- Holds the removable cover of a limit switch up against its case, one at each end; 200,000 a year.
- Heights are from the flat top of the case's lug, which the clip hooks over. Case and cover ends are flush.
- Lug: 6 mm wide, 0.8 out from the end face, ramped from 3 below.
- Cover bosses, one on each side: 10.8 long, 5.1 high, 0.4 proud of faces 17.2 apart. Centre 18.65 below the lug's top and 8.8 in from the end.
- The cover's end also has a projection 13 wide with a round top, centred 18.9 below. At one end it is the connector's neck, which runs on outward.
- A gasket squeezed by 0.5 pushes the cover away for years.
- Fitters open it with a screwdriver, in coolant, at −10 to +80 °C.
- The switch may be 20 thick.

A clip that is opened by hand and stays loaded in coolant needs a spring that does not rust: 301 strip, 0.3 thick, stamped and bent in a progressive die.

Two ears reach along the cover's sides, with 11 × 5.2 slots over the bosses. An upright 14 wide climbs the case's end, and its 6.7 × 3.4 window snaps over the lug. From the window's upper edge to the slots' lower edge is 21.1, against 21.2 on the parts, so latching takes up the play.

To pass the lug the upright bends out by 0.75. Over its free 11.3 mm that gives 3 × 190,000 × 0.3 × 0.75 / (2 × 11.3²) = 500 MPa, which spring-hard 301 stands. The top is flared by 22° to ride up the lug and to take a screwdriver.

An arch 13.2 wide clears the projection by 0.1 on each side, so one shape serves both ends. The bends have an inner radius of 1.2, four times the thickness.

CAD program (build123d, mm):

```python
"""Clip. Names that end in _Z are heights above the cover's underside, which lies 25.8 below the lug's top."""

from math import cos, radians, sin
from build123d import *

LENGTH = 43
WIDTH = 18
LUG_Z = 25.8
NECK_Z = 6.9
CLIP_T, CLIP_PLAY, RECESS = 0.3, 0.05, 0.4
CLIP_R = 4 * CLIP_T  # the tightest bend in spring strip
CLIP_X, EAR_Y = (LENGTH + CLIP_T) / 2 + CLIP_PLAY, (WIDTH + CLIP_T) / 2 - RECESS  # middle planes of upright and ears
EAR_H, EAR_Z, EAR_TIP_X, EAR_KNEE_X = 10, 7.2, 4.9, 18.7
BOSS_X, BOSS_L, BOSS_H = 12.7, 11, 5.2
HAUNCH_Z, UPRIGHT_Z, UPRIGHT_W, ARCH_W = 14.4, 15.6, 14, 13.2
WINDOW_W, WINDOW_H, FLARE_Z, FLARE_L, FLARE = 6.7, 3.4, 27, 2.3, 22
WINDOW_Z = LUG_Z - 0.1  # drawn into the lug: latching takes up the ears' play on their bosses
FIT = 0.1
DOWN = (Align.CENTER, Align.CENTER, Align.MAX)
EAR_LINE = [(EAR_TIP_X - CLIP_X, -EAR_Y), (0, -EAR_Y), (0, EAR_Y), (EAR_TIP_X - CLIP_X, EAR_Y)]
CLIP_LINE = [(0, HAUNCH_Z), (0, FLARE_Z), (FLARE_L * sin(radians(FLARE)), FLARE_Z + FLARE_L * cos(radians(FLARE)))]


def bent(line, t, radius, width):
    """A strip bent along its middle line, with one inner radius or one for each bend."""
    with BuildPart() as strip:
        with BuildLine(Plane.XZ) as path:
            FilletPolyline(*line, radius=[r + t / 2 for r in radius] if isinstance(radius, tuple) else radius + t / 2)
        with BuildSketch(Plane(path.wire() @ 0, x_dir=(0, 1, 0), z_dir=path.wire() % 0)):
            Rectangle(width, t)
        sweep()
    return strip.part


with BuildPart() as clip:  # origin under the upright; the ears point toward -x
    low, high, tip = EAR_Z - EAR_H / 2, EAR_Z + EAR_H / 2, EAR_TIP_X - CLIP_X
    add(bent(EAR_LINE, CLIP_T, CLIP_R, 2 * HAUNCH_Z), rotation=(90, 0, 0))
    with BuildSketch(Plane.XZ):
        knee = EAR_KNEE_X - CLIP_X
        Polygon((tip + EAR_H / 2, low), (1, low), (1, HAUNCH_Z), (knee + HAUNCH_Z - high, HAUNCH_Z), (knee, high), (tip + EAR_H / 2, high))
        with Locations((tip + EAR_H / 2, EAR_Z)):
            Circle(EAR_H / 2)
        with Locations((BOSS_X - CLIP_X, EAR_Z)):
            SlotOverall(BOSS_L, BOSS_H, mode=Mode.SUBTRACT)
    extrude(amount=WIDTH, both=True, mode=Mode.INTERSECT)
    with BuildPart():  # the upright, flared to ride over the lug
        add(bent(CLIP_LINE, CLIP_T, CLIP_R, WIDTH))
        with BuildSketch(Plane.YZ) as face:
            root, top = EAR_Y - CLIP_T / 2 - CLIP_R, CLIP_LINE[-1][1] + FIT
            Polygon((0, HAUNCH_Z), (root, HAUNCH_Z), (UPRIGHT_W / 2, UPRIGHT_Z), (UPRIGHT_W / 2, top), (0, top))
            mirror(about=Plane.YZ)
            fillet(face.vertices().group_by(Axis.Y)[-1], 1.5)
        extrude(amount=FLARE_L, both=True, mode=Mode.INTERSECT)
    with BuildSketch(Plane.YZ):
        SlotCenterToCenter(2 * NECK_Z, ARCH_W, rotation=90)
        with Locations((0, WINDOW_Z)):
            RectangleRounded(WINDOW_W, WINDOW_H, 0.3, align=DOWN[1:])
    extrude(amount=CLIP_T, both=True, mode=Mode.SUBTRACT)

result = clip.part
```
